- Forearm of a robot, between roll drive and wrist. Datum: the root face on the roll axis; x forward, y across, z up.
- Root: 116 mm spigot 3 deep, five M10 on a 92 circle (one on top), 8 mm pin at z −46. Leads pass through a 50 mm bore on the axis; motor plugs need 16 mm at y 19.5, z 39.5.
- Wrist axis crosswise at x 494. Its reducer bears at y −62: 44 mm centring ring, twelve M4 on a 72 circle. Its bearing, 85 x 10, lies at y 70 to 80 and must slide.
- Two 60 mm square motors, 120 long, lie crosswise at x 119 and 233, z 65, on plates at y −52 and 62. Belts run to the wrist axis outside y −72 and 82.
- Customers' M6 holes on top: x 327, y −52 and 57.
- Up to 620 N m bending at the root; keep it light. IP54; covers follow this part. 400 yearly.

Motors, belts and leads all need room inside, so this is a hollow box that opens into a fork. Welded plate would warp between the wrist's two seats. I sand-cast it in A356, with cores for fork and motor room, and mill root, sides and seats afterwards.

The motors lie in a raised crown above the leads. Each cheek is only a 5 or 6 mm wall with an 8 mm rim round the belt, and thickens into bosses at the wrist axis. The fork is 137 mm wide inside.

At the root, 620 N m pulls the worst screw with 4 × 620 / (5 × 0.092) = 5.4 kN, well under an M10's preload. The crown hides the top screw, so a 20 mm hole lets the driver through and a cap closes it. Four 6.6 mm holes, by which the cheeks are held on the mill, lead from the belt rooms into the open fork; rubber plugs must close them afterwards to keep IP54.

The reducer's seat locates the wrist. The far bearing's seat has 0.04 mm of play, so the fork's width can't load the bearings.

The part in build123d (millimetres):

```python
"""Forearm. The origin lies on the roll axis, 301 behind the root face: x here is the brief's x plus 301."""

import math
from functools import cache
from typing import NamedTuple
from build123d import *

FOREARM = 795
PASSAGE = 50  # clear bore through roll, bend and flange axes
BEND = (FOREARM, 0)
CENTRE = (0, 0)
STOCK = 3
LEAD = 0.5
PLAY = 0.04
PITCH = {3: 0.5, 4: 0.7, 5: 0.8, 6: 1, 8: 1.25, 10: 1.5, 12: 1.75, 16: 2}
CLEAR = {3: 3.4, 4: 4.5, 5: 5.5, 6: 6.6, 8: 9, 10: 11, 12: 13.5, 16: 18}


class Holes(NamedTuple):
    side: str
    level: float
    spots: list
    d: float
    depth: float
    kind: str = "drilled"  # or tapped, reamed, jig reamed (to its end), flat (bottomed)
    through: bool = True
    counterbore: tuple = ()  # across, deep
    countersink: float = 0
    fine: float = 0  # the pitch, if it isn't coarse
    flat_end: bool = False  # a blind thread in a thin wall: flat drill, bottoming tap

    @property
    def pitch(self):
        return self.fine or PITCH[self.d]


class Bore(NamedTuple):
    side: str
    level: float
    floor: float
    at: tuple
    d: float
    lead: float = LEAD
    cored: float = 0  # the hole that is there before


class Pocket(NamedTuple):
    side: str
    level: float
    floor: float
    sketch: Face
    facing: bool = False  # the cutter may run out past the sketch


def tapped(side, level, spots, size, depth, through=False):
    return Holes(side, level, spots, size, depth, "tapped", through)


def faced(side, floor, sketch, stock=STOCK):
    return Pocket(side, floor + sign(side) * stock, floor, sketch, True)


def sign(side):
    return -1 if side[0] == "-" else 1


def point(side, level, spot=CENTRE):
    u, v = spot
    return Vector({"X": (level, u, v), "Y": (u, level, v), "Z": (u, v, level)}[side[-1]])


def normal(side):
    return point(side, sign(side))


def on(side, level, spot=CENTRE, turn=0):
    """The place on a face, z out of it."""
    return Plane(point(side, level, spot), point(side, 0, (1, 0)), normal(side)).location * Rot(0, 0, turn)


def polar(radius, angle, centre=CENTRE):
    return centre[0] + radius * math.cos(math.radians(angle)), centre[1] + radius * math.sin(math.radians(angle))


def ring(circle, count, first=0, centre=CENTRE):
    return [polar(circle / 2, first + 360 * k / count, centre) for k in range(count)]


def grid(us, vs):
    return [(u, v) for u in us for v in vs]


def shifted(spots, by):
    return [(u + by[0], v + by[1]) for u, v in spots]


def disc(d, at=CENTRE):
    return Face(Wire.make_circle(d / 2, Plane((*at, 0))))


def chained(turns):
    """A face from (start, middle, end) arcs and single points, joined by straight lines."""
    edges = []
    for turn, following in zip(turns, turns[1:] + turns[:1]):
        if len(turn) == 3:
            edges.append(Edge.make_three_point_arc(*turn))
        if (following[0] - turn[-1]).length > 1e-6:
            edges.append(Edge.make_line(turn[-1], following[0]))
    face = Face(Wire(edges))
    return face if face.normal_at().Z > 0 else chained([turn[::-1] for turn in turns[::-1]])


def rounded(corners, radius=0):
    """A face through (u, v) or (u, v, radius) corners."""
    spots, turns = [Vector(*c[:2]) for c in corners], []
    for k, corner in enumerate(corners):
        p, r = spots[k], corner[2] if len(corner) > 2 else radius
        a, b = (spots[k - 1] - p).normalized(), (spots[(k + 1) % len(spots)] - p).normalized()
        half = math.acos(max(-1, a.dot(b))) / 2
        turns.append([p + a * (r / math.tan(half)), p + (a + b).normalized() * (r / math.sin(half) - r), p + b * (r / math.tan(half))] if r else [p])
    return chained(turns)


def rect(u0, u1, v0, v1, radius=0):
    return rounded([(u0, v0), (u1, v0), (u1, v1), (u0, v1)], radius)


def pad(axis, sketch, start, end, draft=0, edge=0, both=False):
    """The sketch extruded from one level to another; edge rounds its far rim, or both rims."""
    plane = {"X": Plane.YZ.offset(start), "Y": Plane.XZ.offset(-start), "Z": Plane.XY.offset(start)}[axis[-1]]
    way, face = point(axis, end - start).normalized(), plane * sketch.face()
    with BuildPart() as part:
        extrude(face if face.normal_at().dot(way) > 0 else -face, abs(end - start), taper=draft)
        if edge:
            rims = part.edges().group_by(Axis((0, 0, 0), way))
            fillet(rims[-1] + rims[0] if both else rims[-1], edge)
    return part.part


def spun(section):
    with BuildPart() as part:
        revolve(Plane.XZ * section, Axis.Z)
    return part.part


def drilled(holes):
    """Diameter and depth of the drill that opens these holes."""
    if holes.kind == "tapped":
        return round(holes.d - holes.pitch, 2), holes.depth + (0 if holes.through else (1.5 if holes.flat_end else 2) * holes.pitch)
    if holes.kind in ("reamed", "jig reamed"):
        return round(holes.d - (0.2 if holes.d <= 13 else 0.25), 2), holes.depth + (0 if holes.through or holes.kind == "jig reamed" else 1)
    return holes.d, holes.depth


def hole_shape(holes):
    r, (drill, deep) = holes.d / 2, drilled(holes)
    mouth = [(r, 0)]
    if holes.counterbore:
        mouth = [(holes.counterbore[0] / 2, 0), (holes.counterbore[0] / 2, -holes.counterbore[1]), (r, -holes.counterbore[1])]
    if holes.countersink:
        rim = mouth[0][0]
        mouth[:1] = [(holes.countersink / 2, 0), (rim, rim - holes.countersink / 2)]
    foot = [(0, -holes.depth)]
    if not holes.through and holes.kind != "flat":
        foot = [(drill / 2, -holes.depth), (drill / 2, -deep)] * (deep > holes.depth) + [(0, -deep - (0 if holes.flat_end else 0.3 * drill))]
    return spun(rounded([(0, 0), *mouth, (r, -holes.depth), *foot]))


def cutters(cut):
    if isinstance(cut, Holes):
        shape = hole_shape(cut)
        return [on(cut.side, cut.level, spot) * shape for spot in cut.spots]
    if isinstance(cut, Pocket):
        return [pad(cut.side, cut.sketch, cut.floor, cut.level + sign(cut.side) * cut.facing)]
    r, deep = cut.d / 2, abs(cut.level - cut.floor)
    mouth = [(r + cut.lead, 0), (r, -cut.lead)] if cut.lead else [(r, 0)]
    return [on(cut.side, cut.level, cut.at) * spun(rounded([(0, 0), *mouth, (r, -deep), (0, -deep)]))]


def machine(*cuts):
    """Cuts faces, pockets, bores and holes into the part that is being built."""
    for cut in cuts:
        add(cutters(cut), mode=Mode.SUBTRACT)


BARREL_D = 162
ROOT_X = 301
ROOT_T = 17
ROOT_SCREWS, ROOT_PIN, ROOT_HOLE_D = ring(92, 5, 90), polar(46, -90), 12  # evenly spaced, one at the top
LEAD_WAY, LEAD_WAY_D = (19.5, 39.5), 16  # the wrist leads and their plugs pass into the forearm
DRIVER_CAP = (20, 7)  # it shuts the driver's way to the top screw
CHEEK_R, RIM = 58, 8
FOREARM_TURNS = [[(304, -10)], [(304, -11), (309, -22), (320, -27)], [(520, -27), (580, -29), (640, -35)], [polar(CHEEK_R, a, BEND) for a in (-98, 0, 77)],
                 [(640, 97), (610, 103), (580, 105)], [(334, 105), (326, 102), (320, 96)], [(304, 64)]]
BELT_ROOM_TURNS = [[(322, -12), (324, -17), (329, -19)], [(520, -19), (580, -21), (641, -27)], [polar(CHEEK_R - RIM, a, BEND) for a in (-98, 0, 77)],
                   [(638, 89), (609, 95), (580, 97)], [(344, 97), (328, 90), (322, 74)]]


def forearm_outline(turns, fuller=0):
    """A side view of the forearm; fuller: by so much, for the draft."""
    return chained([[Vector(x + fuller * (x - 580) / 270, z + fuller * math.tanh((z - 20) / 15)) for x, z in turn] for turn in turns])


BEND_SIDE, FLANGE_SIDE = -79, 85  # cover faces
BEND_WALL, FLANGE_WALL = (-66, -71), (71, 77)  # each cheek's wall: inside, belt side
BEND_FACE = -62  # where the reducer bears
COVER_SCREWS = [(308, 30), (345, 101), (460, 101), (575, 101), (690, 81), polar(54, 70, BEND), polar(54, 5, BEND), polar(54, -60, BEND),
                (730, -44.5), (640, -31), (550, -23.5), (460, -23), (372, -23)]
MOTOR_Z, CROWN_ROOM = 65, (33, 97)
BEND_MOTOR = (420, MOTOR_Z)
BEND_MOTOR_Y = -52
FLANGE_MOTOR = (534, MOTOR_Z)
FLANGE_MOTOR_Y = 62
MOTOR_PLATE = (-50, 62, -30, 30)
MOTOR_PLATE_SLOTS = grid((-41, 54), (-18, 18))
BEND_OUTPUT_SCREWS = ring(72, 12, 15)
CENTRING_D = 44
EAR_BEARING, EAR_BEARING_Y = (65, 85, 10), 70  # 6813; its outer ring slides in the cheek, as the reducer locates the wrist
CHEEK_BOSS_Y = EAR_BEARING_Y + EAR_BEARING[2]


def plate_screws(motor):
    return [(motor[0] - u, motor[1] + v) for u, v in MOTOR_PLATE_SLOTS]


def motor_window(motor):
    return rect(motor[0] - 47, motor[0] + 34, CROWN_ROOM[0] + 0.5, CROWN_ROOM[1] - 0.5, 4)


def plate_seat(motor):
    return rect(motor[0] - MOTOR_PLATE[1] - 3, motor[0] - MOTOR_PLATE[0] + 3, CROWN_ROOM[0] + 1.5, CROWN_ROOM[1] - 1.5, 7)


CHEEK_HOLES = grid((FOREARM - 62,), (-14, 14))
FOREARM_CLAMPING = [Holes("-Y", BEND_MOTOR_Y - STOCK, grid((345,), (52, 78)), CLEAR[6], 12), Holes("-Y", BEND_WALL[1], CHEEK_HOLES, CLEAR[6], 5),
                    Holes("+Y", FLANGE_WALL[1], CHEEK_HOLES, CLEAR[6], 6)]  # holes that hold it on the mill
ROOT_SEATS = Holes("+X", ROOT_X + ROOT_T + 6, ROOT_SCREWS, 19, 6, "flat", False)  # faced through their holes
DRIVER_WAY = Holes("+X", 598, ROOT_SCREWS[:1], DRIVER_CAP[0], 10, "reamed")
FOREARM_TOP_HOLES = tapped("+Z", 103, grid((628,), (-52, 57)), 6, 18, True)  # for the user's equipment
FOREARM_CUTS = {
    "root face": faced("-X", ROOT_X, disc(BARREL_D + 2)),
    "root register": Bore("-X", ROOT_X, ROOT_X + 3, CENTRE, 116, LEAD, PASSAGE - 8),
    "passage": Bore("-X", ROOT_X + 3, ROOT_X + ROOT_T + 3, CENTRE, PASSAGE, 1, PASSAGE - 8),
    "root screws": Holes("-X", ROOT_X + 3, ROOT_SCREWS, ROOT_HOLE_D, ROOT_T + 4),
    "root pin": Holes("-X", ROOT_X + 3, [ROOT_PIN], 8, ROOT_T - 1, "reamed", countersink=9),
    "lead way": Holes("-X", ROOT_X + 3, [LEAD_WAY], LEAD_WAY_D, 22, through=False),
    "bend cover face": faced("-Y", BEND_SIDE, rect(ROOT_X - 5, 860, -62, 110)),
    "bend cover screws": tapped("-Y", BEND_SIDE, COVER_SCREWS, 4, 8),
    "bend motor seat": Pocket("-Y", BEND_MOTOR_Y - STOCK, BEND_MOTOR_Y, plate_seat(BEND_MOTOR)),
    "bend plate screws": tapped("-Y", BEND_MOTOR_Y, plate_screws(BEND_MOTOR), 4, 10, True),
    "centring bore": Bore("-Y", BEND_WALL[1], BEND_FACE + 3, BEND, CENTRING_D, LEAD, 30),
    "reducer screws": Holes("-Y", BEND_WALL[1], shifted(BEND_OUTPUT_SCREWS, BEND), CLEAR[4], 11, counterbore=(8, 4)),
    "flange cover face": faced("+Y", FLANGE_SIDE, rect(ROOT_X - 5, 860, -62, 110)),
    "flange cover screws": tapped("+Y", FLANGE_SIDE, COVER_SCREWS, 4, 8),
    "flange motor seat": Pocket("+Y", FLANGE_MOTOR_Y + STOCK, FLANGE_MOTOR_Y, plate_seat(FLANGE_MOTOR)),
    "flange plate screws": tapped("+Y", FLANGE_MOTOR_Y, plate_screws(FLANGE_MOTOR), 4, 10, True),
    "ear boss": Bore("+Y", CHEEK_BOSS_Y + 2, CHEEK_BOSS_Y, BEND, 98, 0, EAR_BEARING[1] - 8),
    "ear bearing seat": Bore("+Y", CHEEK_BOSS_Y, EAR_BEARING_Y - 1, BEND, EAR_BEARING[1] + PLAY, LEAD, EAR_BEARING[1] - 8),
    "reducer face": Pocket("+X", FOREARM + 44, FOREARM - 44, rect(BEND_FACE, BEND_FACE + 22, -56, 56, 10)),
}


def forearm_sections(turns, *rows):
    return [Plane.XZ.offset(-y) * forearm_outline(turns, fuller) for y, fuller in rows]


@cache
def forearm_skin():
    with BuildPart() as root:
        add(pad("X", disc(BARREL_D - 6), ROOT_X - STOCK, 385))
        add(pad("Y", rounded([(290, -90), (312, -90), (384, -20), (384, 90), (290, 90)]), -90, 90), mode=Mode.INTERSECT)
    with BuildPart() as part:
        loft(forearm_sections(FOREARM_TURNS, (BEND_SIDE - STOCK, 0), (0, 1.6), (FLANGE_SIDE + STOCK, 0)), ruled=True)
        add(root.part)
    return part.part


@cache
def forearm_casting():
    (low, high), inner, wall = CROWN_ROOM, (BEND_WALL[0], FLANGE_WALL[0]), ROOT_X + ROOT_T + 2
    with BuildPart() as part:
        add(forearm_skin())
        add(pad("X", rect(*inner, -140, low - 6, 22), 900, 378, edge=10), mode=Mode.SUBTRACT)
        add(pad("X", disc(116) & rect(-60, 60, -60, low - 7), wall, 400), mode=Mode.SUBTRACT)
        add(pad("Y", rounded([(598, -100), (598, 97), (640, 89), (900, 28), (900, -100)], 14), *inner, edge=12, both=True), mode=Mode.SUBTRACT)
        add(pad("Z", rounded([(900, inner[0], 0), (900, inner[1], 0), (700, inner[1], 150), (615, 38, 36), (615, -34, 36), (700, inner[0], 150)]), -70, 120), mode=Mode.SUBTRACT)
        for rim, floor in ((BEND_SIDE - 4, BEND_WALL[1]), (FLANGE_SIDE + 4, FLANGE_WALL[1])):
            loft(forearm_sections(BELT_ROOM_TURNS, (rim, 0.5), (floor, 0)), ruled=True, mode=Mode.SUBTRACT)
        recess = rect(wall + 12, 591, low, high - 0.2, 8)
        add(pad("Y", recess, BEND_SIDE - 10, BEND_MOTOR_Y - STOCK), mode=Mode.SUBTRACT)
        add(pad("Y", recess, FLANGE_SIDE + 10, FLANGE_MOTOR_Y + STOCK), mode=Mode.SUBTRACT)
        add(pad("Y", rounded([(wall, low), (591, low), (591, high), (wall + 12, high), (wall, 68)], 5), BEND_MOTOR_Y + 9, FLANGE_MOTOR_Y - 9, edge=3, both=True), mode=Mode.SUBTRACT)
        add([pad("Y", motor_window(motor), -70, 75) for motor in (BEND_MOTOR, FLANGE_MOTOR)], mode=Mode.SUBTRACT)
        add(pad("Y", rect(338, 472, low + 6, high - 6, 8), 40, 75), mode=Mode.SUBTRACT)
        add(pad("Y", disc(84, BEND), BEND_WALL[0] - 1, BEND_FACE + 2))
        add(pad("Y", disc(104, BEND), FLANGE_WALL[1] - 1, CHEEK_BOSS_Y + 2))
        add(pad("Y", disc(EAR_BEARING[1] - 2 * STOCK, BEND), 0, 90), mode=Mode.SUBTRACT)
        add(pad("Y", disc(30, BEND), -90, 90), mode=Mode.SUBTRACT)
        add(pad("X", disc(PASSAGE - 2 * STOCK), ROOT_X - 10, wall + 1), mode=Mode.SUBTRACT)
    return part.part


with BuildPart() as part:
    add(forearm_casting())
    machine(*FOREARM_CLAMPING, FOREARM_TOP_HOLES, DRIVER_WAY, ROOT_SEATS, *FOREARM_CUTS.values())

result = part.part
```
